- Job: closes the front of a small wooden toy robot, gives it its face, and carries two antennas.
- Datum: middle of the body's lower edge; x across, h up.
- Two 3 mm side walls stand behind it, centred on x = ±34.5. Each brings two tabs, 9.7 mm tall over their sprung fingers and 3 mm long, at h = 14 and 62.5. They grip by springing in height.
- A 3 mm roof lies at h = 77 to 80, with openings of 9.2 × 3.2 mm at x = ±20.6 for whatever rises through it.
- Antennas, 9 mm wide, stand on the roof behind this part. A 2 mm screw passes through to each at h = 83.8.
- Wheel hubs turn beyond x = ±46.
- Load: 3.5 N forward on an antenna, 46 mm over the roof.
- Indoor and dry outdoor use. The face must be readable in a small picture, without print.
- 20,000 a year.

One flat sheet can do all of this, so it is laser-cut from 3 mm plywood, and the same laser scores the drawing 0.3 mm deep. No print or paint is needed.

The plate is 78 mm wide. That leaves 2.9 mm of wood outside each wall slot and stays well clear of the hubs. The slots are 9.5 mm tall, which the sprung tabs grip, and 3.2 mm wide to accept a thick sheet.

Two lugs, 9 mm wide, pass through the roof and rise 7.3 mm above it, with 2.2 mm holes for the screws. The antenna bears on the lug's top, 3.5 mm over the screw, with 3.5 × 42 / 3.5 = 42 N. That gives 147 N mm on the 6.8 mm of wood beside the hole, or 14 MPa, about half of what plywood bears along its outer grain. Across that grain, 3 mm plywood of three plies bears only about 10 MPa and a lug would break, so the plate must be cut with its outer grain upright.

The eyes, 8.7 mm across, and the smile are cut through, so they show dark from a distance. The radio front with its grille and sliders is only scored.

The part in CadQuery (millimetres):

```python
"""Face plate."""

import cadquery as cq

T = 3
FACE_TAB = 9.5
SLOT_PLAY = 0.2  # room for a thick sheet
SLOT_W = T + SLOT_PLAY
CORNER = 3
SMALL_CORNER = 2
SCORE_W = 0.3
SCORE_DEPTH = 0.3
BODY_W = 78
BODY_H = 77
INSIDE_W = 66
WALL_X = (INSIDE_W + T) / 2  # middle of a wall
FACE_TAB_H = (14, 62.5)
EYE_D = 8.7
EYE_PITCH = 26.3
EYE_H = 55.5
SMILE_BAND = 2.2  # the width of the arc that the laser cuts
FRAME = (INSIDE_W, 65)
RADIO = (60, 38)
RADIO_PANEL = (53.5, 31.5)
RADIO_H = 28
DIVIDER_X = 11
GRILLE_X = -8
GRILLE_COUNT = (6, 5)
GRILLE_PITCH = (5.4, 5.3)
GRILLE_D = 3.2
TRACK = (2.1, 26)
KNOB = (5.2, 2.1)
SLIDERS = ((15.7, 32.5), (22, 22.4))  # x of the track, height of its knob
LUG_X = 20.6
LUG_W = 9
LUG_RISE = 7.3  # over the roof
LUG_SCREW_RISE = 3.8
SCREW_CLEAR = 2.2


def groove_plane():
    return cq.Workplane("XY", origin=(0, 0, T - SCORE_DEPTH))


def scored_box(size, centres):
    return (
        groove_plane()
        .pushPoints(centres)
        .rect(size[0] + SCORE_W, size[1] + SCORE_W)
        .rect(size[0] - SCORE_W, size[1] - SCORE_W)
        .extrude(SCORE_DEPTH)
    )


def face_grooves():
    """The frames, speaker grille and two sliders of the radio front."""
    divider = (
        groove_plane()
        .center(DIVIDER_X, RADIO_H)
        .rect(SCORE_W, RADIO_PANEL[1])
        .extrude(SCORE_DEPTH)
    )
    grille = (
        groove_plane()
        .center(GRILLE_X, RADIO_H)
        .rarray(*GRILLE_PITCH, *GRILLE_COUNT)
        .circle((GRILLE_D + SCORE_W) / 2)
        .circle((GRILLE_D - SCORE_W) / 2)
        .extrude(SCORE_DEPTH)
    )
    knobs = groove_plane().pushPoints(SLIDERS).rect(*KNOB).extrude(SCORE_DEPTH)
    # the knobs hide the tracks behind them
    sliders = (
        scored_box(TRACK, [(x, RADIO_H) for x, _ in SLIDERS])
        .cut(knobs)
        .union(scored_box(KNOB, SLIDERS))
    )
    return (
        scored_box(FRAME, [(0, BODY_H / 2)])
        .union(scored_box(RADIO, [(0, RADIO_H)]))
        .union(scored_box(RADIO_PANEL, [(0, RADIO_H)]))
        .union(divider)
        .union(grille)
        .union(sliders)
    )


face = (
    cq.Workplane("XY")
    .pushPoints([(0, BODY_H / 2)])
    .rect(BODY_W, BODY_H)
    .extrude(T)
    .edges("|Z and <Y")
    .fillet(CORNER)
)
lugs = (
    cq.Workplane("XY")
    .pushPoints([(x, BODY_H + (T + LUG_RISE) / 2) for x in (-LUG_X, LUG_X)])
    .rect(LUG_W, T + LUG_RISE)
    .extrude(T)
)
face = face.union(lugs).edges("|Z and >Y").fillet(SMALL_CORNER)

holes = (
    cq.Workplane("XY")
    .pushPoints([(x, BODY_H + T + LUG_SCREW_RISE) for x in (-LUG_X, LUG_X)])
    .circle(SCREW_CLEAR / 2)
    .extrude(T)
)
slots = (
    cq.Workplane("XY")
    .pushPoints([(x, h) for x in (-WALL_X, WALL_X) for h in FACE_TAB_H])
    .rect(SLOT_W, FACE_TAB)
    .extrude(T)
)
eyes = (
    cq.Workplane("XY")
    .pushPoints([(-EYE_PITCH / 2, EYE_H), (EYE_PITCH / 2, EYE_H)])
    .circle(EYE_D / 2)
    .extrude(T)
)

smile_r = EYE_D / 2
smile_inner_r = smile_r - SMILE_BAND
smile = (
    cq.Workplane("XY")
    .moveTo(-smile_r, EYE_H)
    .threePointArc((0, EYE_H - smile_r), (smile_r, EYE_H))
    .lineTo(smile_inner_r, EYE_H)
    .threePointArc((0, EYE_H - smile_inner_r), (-smile_inner_r, EYE_H))
    .close()
    .extrude(T)
)

result = face.cut(holes).cut(slots).cut(eyes).cut(smile).cut(face_grooves())
```
